The lithium cell of a toy drone sits in a belly bay and comes out for each charge. Its door must open only with a tool and stay on the aircraft.

Frame: x aft from the nose, y from the centre plane, z up from the floor.
- Opening in a 0.9 mm skin, z 28.8 to 29.7: front edge x 189.2, half-width 10.5, growing to 14 at x 202; open at the rear, x 250.0.
- Hinge axis x 248.1, z 30.7. At y ±14.5 to ±15.7, frame and bay leave a pocket 2 mm wide about it. Between the pockets the door also closes a notch in the rear wall, y ±14.1, z 28.8 to 32.8.
- M2 × 5 pan-head screw at x 192.6, y 0, into an insert facing down at z 31.5; head below the surface.
- Cell 42 × 25 × 8 mm, 16 g, centred at x 225 on z 29.7. The door locates its front and sides.
- Frame fingers beside the cell end at z 32.9.
- Swing 170° or more; 200,000 a year.

Opened for every charge, the door needs a plastic that bends without cracking. PP does, and it moulds well at 0.9 mm, the thickness of the skin around it. A gap of 0.2 mm runs round the panel.

Two 1.8 mm pins moulded on the sides reach y ±15.7, through the full width of the pockets. Between them a knuckle of 1.9 mm radius closes the notch in the rear wall up to z 31.7, and turns in it as the door swings. Above it a slit 1.1 mm high stays open, too narrow for a finger; the panel needs that room when the door swings right back.

At the front, a well 4.4 mm wide and 1.8 mm deep sinks the 1.6 mm screw head. Its boss rises to z 31.5 and bears on the frame around the screw's bore, so the screw clamps the door without bending it.

Ribs 1 mm thick and 3 mm high stand in front of the cell and along both sides, 0.3 mm clear of it. They stop the cell sliding, stiffen the thin panel, and end 0.2 mm under the frame's fingers.

The screw must stay in the door: a child can swallow a loose one, and without it the door opens by hand. A plain 2.2 mm hole would let the 2 mm thread drop through, so the hole is 1.7 mm wide. The screw is an M2 × 6 in place of the brief's M2 × 5, with its shank waisted to 1.5 mm over the first 4 mm under its head. In the well's 0.9 mm floor that waist lets it slide 3.1 mm. From an insert at z 31.5 it would have to back out 5.1 mm, and would wind itself through the door. The frame's designer is therefore asked to set the insert 2.5 mm deeper, at z 34.0, behind an open bore 3.2 mm wide. Undone by 2.6 mm, the screw is out of the insert while its thread still stands 0.5 mm clear of the door, so undoing it does not wind it out of the hole. Pushed through once, not turned, the 2 mm thread then keeps the screw in the door. But the undone head can stand 2.9 mm out of the door, where a child's fingers could pull and turn it and so wind the thread out; a pull on the first mouldings, with the head turned anticlockwise meanwhile, must prove that it holds.

The model, in FreeCAD:

```python
"""Battery door."""

import math
import FreeCAD as App
import Part
from FreeCAD import Vector

WALL, COVER_WALL = 1, 0.9  # of the ribs, and of panel, well and knuckle
DRAFT = 1.0
CHASSIS_END = 250.4
BAY_Z = 28.8
DOOR_PLAN = [(189.2, 0, 0), (189.2, 10.5, 1.5), (202, 14, 10), (CHASSIS_END + 1, 14, 0), (CHASSIS_END + 1, 0, 0)]  # the opening
DOOR_GAP = 0.2
DOOR_RIB_H = 3
HINGE_X, HINGE_R, HINGE_PIN_D, HINGE_PIN_Y = 248.1, 1.9, 1.8, 15.7
HINGE_Z = BAY_Z + HINGE_R
DOOR_SCREW_X = 192.6
DOOR_SCREW_HOLE = 1.7  # holds the waisted M2 screw captive: its thread is pushed through once
DOOR_WELL_D = 4.4
DOOR_WELL_DEPTH = 1.8
BATTERY, BATTERY_X = (42, 25, 8), 225  # pouch cell 802540 with its protection board
BATTERY_PLAY = 0.3


def tan(degrees):
    return math.tan(math.radians(degrees))


def outline(corners, z, inset=0):
    """A closed outline through convex corners (x, y, radius), counter-clockwise, at height z."""
    spots = []
    for k, (x, y, radius) in enumerate(corners):
        here = Vector(x, y, z)
        before, after = corners[k - 1], corners[(k + 1) % len(corners)]
        back = (Vector(before[0], before[1], z) - here).normalize()
        on = (Vector(after[0], after[1], z) - here).normalize()
        bend = math.acos(back.dot(on)) / 2
        here = here + (back + on).normalize() * (inset / math.sin(bend))
        reach = max(radius - inset, 0.2) / math.tan(bend) if radius else 0
        spots.append([here + back * reach, here + back * (reach * 0.42), here + on * (reach * 0.42), here + on * reach])
    edges = []
    for k, corner in enumerate(spots):
        if corners[k][2]:
            curve = Part.BezierCurve()
            curve.setPoles(corner)
            edges.append(curve.toShape())
        edges.append(Part.LineSegment(corner[-1], spots[(k + 1) % len(spots)][0]).toShape())
    return Part.Wire(edges)


def rib(edge, foot, thickness=WALL):
    """A straight, drafted rib that stands on z = foot; its free edge runs through the points (x, y, z)."""
    start, end = (Vector(x, y, foot) for x, y, z in (edge[0], edge[-1]))
    along = (end - start).normalize()
    across = Vector(0, 0, 1).cross(along)

    # side view, with leaning ends
    tips = []
    for k, (x, y, z) in enumerate(edge):
        lean = (z - foot) * tan(DRAFT)
        tips.append(Vector(x, y, z) + along * (lean * ((k == 0) - (k == len(edge) - 1))))
    side = Part.Face(Part.makePolygon([start, end] + tips[::-1] + [start]))
    side.translate(across * -thickness)
    side = side.extrude(across * (2 * thickness))

    # cross-section, with leaning flanks
    high = max(z for x, y, z in edge) - foot
    root, tip = across * (thickness / 2), across * (thickness / 2 - high * tan(DRAFT))
    base = start - along * thickness
    top = base + Vector(0, 0, high)
    section = Part.Face(Part.makePolygon([base - root, base + root, top + tip, top - tip, base - root]))
    return side.common(section.extrude(end - start + along * (2 * thickness)))


BATTERY_Z = BAY_Z + COVER_WALL
BATTERY_FRONT = BATTERY_X - BATTERY[0] / 2
BOSS_Z = BAY_Z + DOOR_WELL_DEPTH + COVER_WALL  # where the screw's boss bears on the frame


def make_battery_door():
    """It hangs on two pins, and a sunk screw shuts it. Its ribs hold the cell at the front and at both sides."""
    rib_top = BATTERY_Z + DOOR_RIB_H
    inner, outer, front = BATTERY[1] / 2 + BATTERY_PLAY, DOOR_PLAN[-2][1] - DOOR_GAP, BATTERY_FRONT - BATTERY_PLAY - WALL / 2
    middle = (inner + outer) / 2

    plan = [(x, -y, r) for x, y, r in DOOR_PLAN[1:-1]] + DOOR_PLAN[-2:0:-1]
    door = Part.Face(outline(plan, BAY_Z, DOOR_GAP)).extrude(Vector(0, 0, COVER_WALL))
    half_width = DOOR_PLAN[-2][1]
    door = door.cut(Part.makeBox(CHASSIS_END + 1 - HINGE_X, 2 * half_width, COVER_WALL, Vector(HINGE_X, -half_width, BAY_Z)))

    # the knuckle closes the notch in the bay's rear wall
    knuckle_x = HINGE_X + HINGE_R - COVER_WALL
    bottom = Vector(HINGE_X, -outer, BAY_Z)
    crest = Vector(HINGE_X + math.sqrt(HINGE_R**2 - 1), -outer, HINGE_Z + 1)
    arc = Part.Arc(bottom, Vector(HINGE_X + HINGE_R, -outer, HINGE_Z), crest).toShape()
    lines = Part.makePolygon([
        crest,
        Vector(knuckle_x, -outer, HINGE_Z + 1),
        Vector(knuckle_x - 0.1, -outer, BATTERY_Z),
        Vector(HINGE_X, -outer, BATTERY_Z),
        bottom,
    ])
    knuckle = Part.Face(Part.Wire([arc] + lines.Edges)).extrude(Vector(0, 2 * outer, 0))
    door = door.fuse(knuckle).removeSplitter()

    door = door.fuse(rib([(front, -outer + 0.5, rib_top), (front, outer - 0.5, rib_top)], BATTERY_Z)).removeSplitter()
    for side in (1, -1):
        edge = [(front - WALL / 2, side * middle, rib_top), (HINGE_X - 2, side * middle, rib_top), (knuckle_x + 0.1, side * middle, HINGE_Z + 1)]
        door = door.fuse(rib(edge, BATTERY_Z, outer - inner)).removeSplitter()
        pin = Part.makeCylinder(HINGE_PIN_D / 2, HINGE_PIN_Y - middle, Vector(HINGE_X, side * middle, HINGE_Z), Vector(0, side, 0))
        door = door.fuse(pin).removeSplitter()

    boss_r, boss_h = DOOR_WELL_D / 2 + COVER_WALL, BOSS_Z - BATTERY_Z
    boss = Part.makeCone(boss_r, boss_r - boss_h * tan(DRAFT), boss_h, Vector(DOOR_SCREW_X, 0, BATTERY_Z))
    door = door.fuse(boss).removeSplitter()

    screw = Vector(DOOR_SCREW_X, 0, BAY_Z)
    well = Part.makeCone(DOOR_WELL_D / 2 + DOOR_WELL_DEPTH * tan(DRAFT), DOOR_WELL_D / 2, DOOR_WELL_DEPTH, screw)
    hole = Part.makeCylinder(DOOR_SCREW_HOLE / 2, BOSS_Z - BAY_Z, screw)
    return door.cut(well).cut(hole).removeSplitter()


result = make_battery_door()
Part.show(result)
```
